A toy's spark spindle runs at up to 1,650 rpm and gets its 0.4 N mm from a crown wheel with 40 straight-flanked 20° teeth, 1.57 mm apart, through this part, which must make it turn five times as fast as the wheel. Along the spindle from the crown wheel's axis, those teeth lie from 9.75 to 10.25 mm, with their tips 1.65 mm from the spindle's axis, and free length runs from 8.2 to 12.7 mm inside a radius of 3.1 mm. The spindle is 1.5 mm thick up to 10.3 mm, 1.65 mm over a straight knurl from there to 12.3 mm, and 2 mm beyond; 200,000 a year are built.

Five to one from 40 teeth leaves eight, of module 0.5 to suit the 1.57 mm pitch. So few teeth undercut badly, and a profile shift of +0.3 eases that. The tips are then 5.3 mm across, inside the free radius, and the roots 3.05 mm, which leaves 0.12 mm to the crown teeth's tips.

The load is tiny, 0.4/2 = 0.2 N on a tooth, so the length is not set by strength. At 4 mm it reaches from 8.3 to 12.3 mm. It covers the crown teeth wherever they run, and it stops on the spindle's 2 mm shoulder.

The 1.55 mm bore slides along the plain 1.5 mm part, which lines it up, and bites on the knurl only over the last 2 mm. The wall under the roots is 0.75 mm.

Nothing has to be spread or staked here, so I use free-cutting C360 brass: a plain turned blank with hobbed teeth.

The part in CadQuery (millimetres):

```python
"""Spark pinion. z runs along the spindle; z = 0 lies 8.3 mm from the crown wheel's axis."""

from math import acos, cos, degrees, pi, radians, sin, tan
import cadquery as cq

MODULE = 0.5
PRESSURE_ANGLE = 20
SHIFT = 0.3
PINION_TEETH = 8
SPARK_PINION_L, SPARK_PINION_BORE = 4, 1.55


def step(start, length, angle):
    """The point that lies at a length and an angle from another."""
    return start[0] + length * cos(radians(angle)), start[1] + length * sin(radians(angle))


def pitch_radius(teeth):
    return MODULE * teeth / 2


def gear_outline(teeth, shift, backlash):
    """Involute teeth, the first on the x axis."""
    pitch, alpha = pitch_radius(teeth), radians(PRESSURE_ANGLE)
    base, root, tip = pitch * cos(alpha), pitch + MODULE * (shift - 1.25), pitch + MODULE * (shift + 1)
    thickness = MODULE * (pi / 2 + 2 * shift * tan(alpha)) - backlash

    def flank(r, side, turn):
        roll = acos(min(base / r, 1))
        angle = side * degrees(thickness / (2 * pitch) + tan(alpha) - alpha - tan(roll) + roll)
        return step((0, 0), r, turn + angle)

    middle = (base + tip) / 2
    pitch_angle = 360 / teeth
    gear = cq.Workplane("XY").moveTo(*flank(root, -1, 0))
    for i in range(teeth):
        turn = i * pitch_angle
        gear = (
            gear.lineTo(*flank(base, -1, turn))
            .threePointArc(flank(middle, -1, turn), flank(tip, -1, turn))
            .lineTo(*flank(tip, 1, turn))
            .threePointArc(flank(middle, 1, turn), flank(base, 1, turn))
            .lineTo(*flank(root, 1, turn))
            .threePointArc(step((0, 0), root, turn + pitch_angle / 2), flank(root, -1, turn + pitch_angle))
        )
    return gear.close()


pinion = (
    gear_outline(PINION_TEETH, SHIFT, 0)
    .extrude(SPARK_PINION_L)
    .cut(cq.Workplane("XY").circle(SPARK_PINION_BORE / 2).extrude(SPARK_PINION_L))
)

result = pinion
```
